Needed: a one-way valve for the suction inlet of a pool cleaner, 100,000 a year. Water comes up through the inlet while the cleaner runs. When it stops, sand and leaves above the valve must not fall back.

- The opening is 110 x 20 mm, in a flat, level seat. The seat is about 2.8 mm wide along the far long side and both ends.
- Along the near long side, 9 mm from the opening's edge, is a row of three 4 mm holes, 47 mm apart, through a 2.5 mm wall. The seat ends 6.8 mm beyond the row. Behind the wall is a slot about 10 mm wide and 17.5 mm deep, open at the cleaner's underside, which is 15 mm above the pool's floor.
- The whole drive has only about 0.02 bar to spend, so the valve must open wide at a small part of that, and close by itself.
- Fitting without tools or loose pieces.
- Always wet, in chlorinated water.

With so little pressure to open it, a hinged plate with a pin would add friction and a place for sand to jam. I make the valve as one silicone sheet that is its own hinge. It is pressed in a mould from a weighed charge.

The sheet is 1.5 mm thick and laps the opening by 2.5 mm on the three free sides. Between the studs and the opening a groove thins it to 0.75 mm. Half the thickness bends with an eighth of the moment, so the flap folds there and the rest stays flat on its seat. Silicone is a little heavier than water, and the fold springs back, so both help it to close.

Three 4 mm studs are moulded on. Each has a 5.2 mm barb behind the 2.5 mm wall, then a cone and a tail. The cone alone would be too short to pull the stud through by: it fills the hole when its tip is only 1.5 mm in, so nothing would come out behind the wall. So a tail runs on 25 mm beyond the cone, 2.4 mm thick. When the cone fills the hole, 26.5 mm has gone in; the wall and the slot take 20 mm, and 6.5 mm hangs out of the slot to pull by. Once fitted, the tail ends 4.5 mm above the pool's floor, so it needn't be cut. The mould lets the air out at the tails' tips, so that they fill. The sheet ends 5 mm beyond the studs, inside the seat's edge.

The model, in CadQuery:

```python
"""Inlet flap. The origin is the middle stud's axis at the seat; x runs toward the opening, and z up."""

import cadquery as cq

WALL = 2.5
INLET_W = 20
INLET_L = 110
FLAP_T, FLAP_LAP, STUD_D, STUD_SET = 1.5, 3, 4, 9  # silicone flaps
TAIL_L = 25  # beyond a stud's cone: hangs out of the slot to pull by


def stud_places(length):
    return [y * (length / 2 - 8) for y in (-1, 0, 1)]


def stud(at, z, way):
    """A soft stud that is pulled through a wall."""
    r = STUD_D / 2
    outline = [(0, -0.5), (r, -0.5), (r, WALL), (r + 0.6, WALL), (r + 0.6, WALL + 0.4), (r - 0.8, WALL + 3), (r - 0.8, WALL + 3 + TAIL_L), (0, WALL + 3 + TAIL_L)]
    return (
        cq.Workplane("XZ")
        .polyline([(a, way * b) for a, b in outline])
        .close()
        .revolve(360, (0, 0, 0), (0, 1, 0))
        .translate((*at, z))
    )


wide = INLET_W
long = INLET_L

x0, x1 = -5, STUD_SET + wide + FLAP_LAP - 0.5
sheet = cq.Sketch().rect(x1 - x0, long + 2 * FLAP_LAP - 1).vertices().fillet(3)
flap = cq.Workplane("XY", origin=((x0 + x1) / 2, 0, 0)).placeSketch(sheet).extrude(FLAP_T, taper=3)

groove = (
    cq.Workplane(cq.Plane(origin=(5.5, 0, FLAP_T + 0.1), xDir=(1, 0, 0), normal=(0, 0, -1)))
    .rect(3, 2 * long)
    .extrude(FLAP_T / 2 + 0.1, taper=30)
)
flap = flap.cut(groove)

for y in stud_places(long):
    flap = flap.union(stud((0, y), 0, -1))

result = flap
```
